On the port side of a small air slide, a bracket must hold the M8 x 1 adjusting bolt that ends the table's outward stroke. Taking the body's side wall and base as datum, the bolt's axis runs along the stroke 9 mm outside the wall at height 23.6 mm; the wall offers an upright seat, 9.6 mm wide and 1 mm deep, with M4 threads 6.2 mm deep at heights 5 and 15 mm, and above 19.6 mm the moving table slides past flush with the wall. A stop pushes the bolt forwards with up to 500 N, the whole slide may be 75 mm wide of which body and table use 50 mm, the bracket must not touch the machine under the base, and 2,000 are made a year.

The blow lands 10 mm outside the seat's floor and tries to swing the bracket round. The foot fills the seat at 9.5 mm, and its flat reaches 4.45 mm from the screws' line, so the two M4 screws share 500 x 10/4.45 = 1,120 N, well within their clamping force. The seat's walls keep the bracket upright.

It is 6061-T6, milled from flat bar in three set-ups and anodised. Above 17.8 mm the inner face steps back to 1.5 mm outside the wall, so the table passes freely; a 1.6 mm radius fills the corner.

The bracket reaches 16 mm out from the wall, which leaves 3 mm of metal outside the bolt's thread. The thread runs through the full 9.5 mm. Counterbores 4.1 mm deep hide the screw heads and let M4 x 18 screws enter the body by 5.1 mm. They leave 1 mm of wall on each side.

CAD program (CadQuery, mm):

```python
"""Side bracket.

x runs forwards along the stroke from the bracket's middle, z up from the body's base. The body's side wall is at y = -25, and outwards is towards -y.
"""

import cadquery as cq

M8 = 8
CLEAR = {"M4": 4.5}
COUNTERBORE = {"M4": 7.5}
LEAD = 0.3  # chamfer at the mouths of holes and seats, and on the edges of blocks
BURR = 0.2  # chamfer on counterbores
HALF_W = 25
SEAT_DEPTH = 1
SIDE_T = 9.5
SIDE_OUT, SIDE_Z = -41, (0.5, 31)
SIDE_STEP_Y, SIDE_STEP_Z, SIDE_STEP_R = -26.5, 17.8, 1.6  # clears the table
SIDE_SCREW_Z, SIDE_HEAD_DEPTH = (5, 15), 4.1
SIDE_BOLT = (-34, 23.6)
SEAT_Y = SEAT_DEPTH - HALF_W

SIDE_OUTLINE = [(SIDE_OUT, SIDE_Z[0]), (SEAT_Y, SIDE_Z[0]), (SEAT_Y, SIDE_STEP_Z), (SIDE_STEP_Y, SIDE_STEP_Z),
                (SIDE_STEP_Y, SIDE_Z[1]), (SIDE_OUT, SIDE_Z[1])]

bracket = (
    cq.Workplane("YZ")
    .polyline(SIDE_OUTLINE)
    .close()
    .extrude(SIDE_T / 2, both=True)
    .edges(cq.selectors.NearestToPointSelector((0, SIDE_STEP_Y, SIDE_STEP_Z)))
    .fillet(SIDE_STEP_R)
    # the square outside corners
    .edges("|X and (<Y or >Y or >Z)")
    .chamfer(LEAD)
)

# The bolt's hole, chamfered together with the outer edges of the two end faces
bracket = (
    bracket.copyWorkplane(cq.Workplane("YZ", origin=(SIDE_T / 2, 0, 0)))
    .pushPoints([SIDE_BOLT])
    .hole(M8)
    .faces("|X")
    .edges()
    .chamfer(LEAD)
)

# Counterbored screw holes from the outside
bracket = (
    bracket.copyWorkplane(cq.Workplane("XZ", origin=(0, SIDE_OUT, 0)))
    .pushPoints([(0, z) for z in SIDE_SCREW_Z])
    .cboreHole(CLEAR["M4"], COUNTERBORE["M4"], SIDE_HEAD_DEPTH)
    .faces("<Y")
    .edges("%CIRCLE")
    .chamfer(BURR)
)

result = bracket
```
